- Right-hand side plate of either thigh of a biped. Datum: hip centre, x forward, z up; inner face 22 mm from the thigh's mid-plane.
- Thigh head: M5 at (−52, −161), (−52, −174), (61, −167), (73, −196); 5 mm dowels at (−52, −183), (54, −166).
- At (12, −241), right leg: the Ø164 knee drive, its face 28 mm from mid-plane, with a Ø86 ring 2 mm proud; eight M4 and four 4 mm dowels on a 156 mm circle. Left leg: a bearing support, Ø86 spigot, four M4 on 96 mm.
- Knee pivot at (0, −383): Ø28 shoulder, Ø46 flange seated 30 mm from mid-plane, four M3 on 37 mm.
- Tie block: M5 at (1, −293), (−4, −315), 5 mm dowel between. Ø12 stop pin at (1.8, −330.5), its end 29 mm from mid-plane.
- Cables cross the top edge, z = −153, at x = −31.
- Loads: 320 N·m from the drive; 7.5 kN between drive and knee axes.
- Four a year, with an outside cover.

One plate has to do two jobs, outer side of the right thigh and inner side of the left, so it carries the holes for both. That costs a few minutes of drilling and saves a second design.

I mill it from 7075 plate, 15 mm thick. A round pocket of 165 mm sinks the knee drive 9 mm into it and keeps the thigh narrow. The 6 mm floor that remains has a stepped bore, which centres on the Ø86 ring and clamps it. The drive's torque goes through four dowels: 320/(4 × 0.078) = 1.03 kN each, 43 MPa on the floor. Five 24 mm holes lighten it.

Around the knee the plate keeps its full thickness, apart from a 7 mm recess for the pivot's flange. Its outline follows the drive, then narrows to a 28 mm radius round the knee. Screws into head, tie block and stop pin are countersunk, to stay clear of drive and cover. A notch in the top edge lets the cables out, and three M3 threads hold the cover.

The model, in CadQuery:

```python
"""Thigh plate right."""

from math import acos, atan2, cos, degrees, hypot, radians, sin, tan
import cadquery as cq

THIGH = 383
LEAD = 0.4  # lead-in chamfer
SLIP = 0.04
FREE = 0.05
PITCH = {3: 0.5, 4: 0.7, 5: 0.8, 6: 1, 8: 1.25, 10: 1.5}
CLEAR = {3: 3.4, 4: 4.5, 5: 5.5, 6: 6.6}
ROLLER_OUTSIDE = 86  # RA7008, the knee drive's output bearing
CASE_PIN = (4, 16)
LARGE_OUTSIDE, LARGE_STATOR = 164, 148
DRUM_OUTSIDE = 122
FACE = 2
OUTER_LAND = 81
STUB_SHOULDER = 28
STUB_GRIP = 9
STUB_FLANGE_D = 46
STUB_PCD = 37
THIGH_TOP, PLATE_IN, PLATE_OUT, KNEE_DRIVE_Y = -153, 22, 37, 28
KNEE_DRIVE, THIGH_R, KNEE_R = (12, -241), 86, 28
SUPPORT_PCD = 96
KNEE_STOP = (1.8, 52.5 - THIGH)
KNEE_STOP_PIN = (12, 58)
KNEE_GAP = 1  # between a thigh plate and the shank or crank
FORK_SCREWS = ((1, -293), (-4, -315))
FORK_DOWEL = (-1.5, -304)
HEAD_SCREWS, BRIDGE_SCREW = ((-52, -161), (-52, -174), (61, -167)), (73, -196)
HEAD_PIN = (5, 12)
HEAD_PINS = ((-52, -183), (54, -166))
COVER_SCREWS = ((-60, -187), (40, -335), (-17, -338))
SHANK_HALF = PLATE_IN - KNEE_GAP


def side(y):
    """The workplane at -y, facing -Y; its coordinates are (x, z)."""
    return cq.Workplane("XZ", origin=(0, -y, 0))


def flipped(spots):
    """The same spots on a side plane that faces the other way."""
    return [(u, -v) for u, v in spots]


def polar(radius, angle, about=(0, 0)):
    return about[0] + radius * cos(radians(angle)), about[1] + radius * sin(radians(angle))


def on_circle(pcd, angles, about=(0, 0)):
    return [polar(pcd / 2, angle, about) for angle in angles]


def bolt_circle(pcd, count, start=0, about=(0, 0)):
    return on_circle(pcd, [start + 360 * k / count for k in range(count)], about)


def belt(plane, *circles):
    """The outline of a belt laid anticlockwise round circles (x, y, r): r = 0 is a corner, r < 0 a hollow."""
    spans = []
    for (x0, y0, r0), (x1, y1, r1) in zip(circles, circles[1:] + circles[:1]):
        normal = degrees(atan2(y1 - y0, x1 - x0) - acos((r0 - r1) / hypot(x1 - x0, y1 - y0)))
        spans.append((polar(r0, normal, (x0, y0)), polar(r1, normal, (x1, y1)), normal))
    outline = plane.moveTo(*spans[-1][1])
    for (x, y, r), before, after in zip(circles, spans[-1:] + spans, spans):
        if r:
            wrap = (after[2] - before[2]) % 360 - 360 * (r < 0)
            outline = outline.threePointArc(polar(r, before[2] + wrap / 2, (x, y)), after[0])
        outline = outline.lineTo(*after[1])
    return outline.close()


def bored(body, spots, steps):
    """Stepped holes (diameter, depth) into the body's workplane; the last step ends on the axis."""
    cutter = (
        cq.Workplane("XZ")
        .polyline([(0, 0), *[(d / 2, -depth) for d, depth in steps]])
        .close()
        .revolve(360, (0, 0, 0), (0, 1, 0))
        .val()
    )
    return body.pushPoints(spots).cutEach(lambda loc: cutter.moved(loc), True)


def tapped(body, spots, d, depth):
    """Blind threads; the tap drill goes three pitches further."""
    core, floor = d - PITCH[d], depth + 3 * PITCH[d]
    return bored(body, spots, [(d, 0), (d, depth), (core, depth), (core, floor), (0, floor + core / 2 * tan(radians(20)))])


def countersunk(body, spots, d):
    """For ISO 10642 screws."""
    return body.pushPoints(spots).cskHole(CLEAR[d], 2.24 * d, 90)


def reamed(body, spots, d, depth):
    """Blind holes for dowels that go in this deep."""
    return bored(body, spots, [(d, 0), (d, depth + 0.5), (0, depth + 0.5 + d / 2 * tan(radians(20)))])


rib_pcd = min((LARGE_OUTSIDE + LARGE_STATOR) / 2, LARGE_OUTSIDE - 7.4)
half = DRUM_OUTSIDE / 2
bulge = (*KNEE_DRIVE, THIGH_R)
knee = (0, -THIGH)

plate = belt(
    side(PLATE_IN),
    (half, THIGH_TOP, 0),
    (-half, THIGH_TOP, 0),
    bulge,
    (-52, -333, -25),
    (*knee, KNEE_R),
    bulge,
).extrude(PLATE_OUT - PLATE_IN)

# outer face
plate = (
    plate.copyWorkplane(side(PLATE_OUT))
    .pushPoints([(-31, THIGH_TOP)])  # cable notch
    .slot2D(28, 24, 90)
    .cutThruAll()
    .pushPoints([KNEE_DRIVE])
    .hole(LARGE_OUTSIDE + 1, PLATE_OUT - KNEE_DRIVE_Y)
    .pushPoints([knee])
    .hole(STUB_FLANGE_D + 1, PLATE_OUT - SHANK_HALF - STUB_GRIP)
)
plate = countersunk(plate, HEAD_SCREWS, 5)
plate = tapped(plate, COVER_SCREWS, 3, 8)

# socket for a stub pin, whose flange lies sunk under the face
plate = (
    plate.copyWorkplane(side(SHANK_HALF + STUB_GRIP))
    .pushPoints([knee])
    .cskHole(STUB_SHOULDER, STUB_SHOULDER + 2 * LEAD, 90)
    .pushPoints(bolt_circle(STUB_PCD, 4, 45, knee))
    .hole(3)
)

# floor of the knee drive's pocket, piloted on the drive's output bearing
pilot = ROLLER_OUTSIDE + SLIP
plate = bored(
    plate.copyWorkplane(side(KNEE_DRIVE_Y)),
    [KNEE_DRIVE],
    [(pilot + 2 * LEAD, 0), (pilot, LEAD), (pilot, FACE), (0, FACE)],
)
plate = (
    plate.pushPoints([KNEE_DRIVE])
    .hole(OUTER_LAND)
    .pushPoints(bolt_circle(rib_pcd, 8, 22.5, KNEE_DRIVE))
    .hole(4)
    .pushPoints(bolt_circle(SUPPORT_PCD, 4, -22.5, KNEE_DRIVE))
    .hole(4)
    .pushPoints(bolt_circle(rib_pcd, 4, 0, KNEE_DRIVE))
    .hole(CASE_PIN[0] + FREE)
    .pushPoints(on_circle(122, (0, 90, 135, 180, 315), KNEE_DRIVE))
    .hole(24)
    .pushPoints([FORK_DOWEL])
    .hole(5 + FREE)
)
plate = countersunk(plate, [BRIDGE_SCREW, *FORK_SCREWS], 5)

# inner face
inner = cq.Workplane(cq.Plane((0, -PLATE_IN, 0), (1, 0, 0), (0, 1, 0)))
plate = reamed(plate.copyWorkplane(inner), flipped(HEAD_PINS), HEAD_PIN[0] + FREE, HEAD_PIN[1] / 2)
stop_bore = KNEE_STOP_PIN[0] + 0.1
plate = plate.pushPoints(flipped([KNEE_STOP])).cskHole(
    stop_bore, stop_bore + 2 * LEAD, 90, KNEE_STOP_PIN[1] / 2 - PLATE_IN
)
plate = countersunk(plate.copyWorkplane(side(PLATE_OUT)), [KNEE_STOP], 5)

result = plate
```
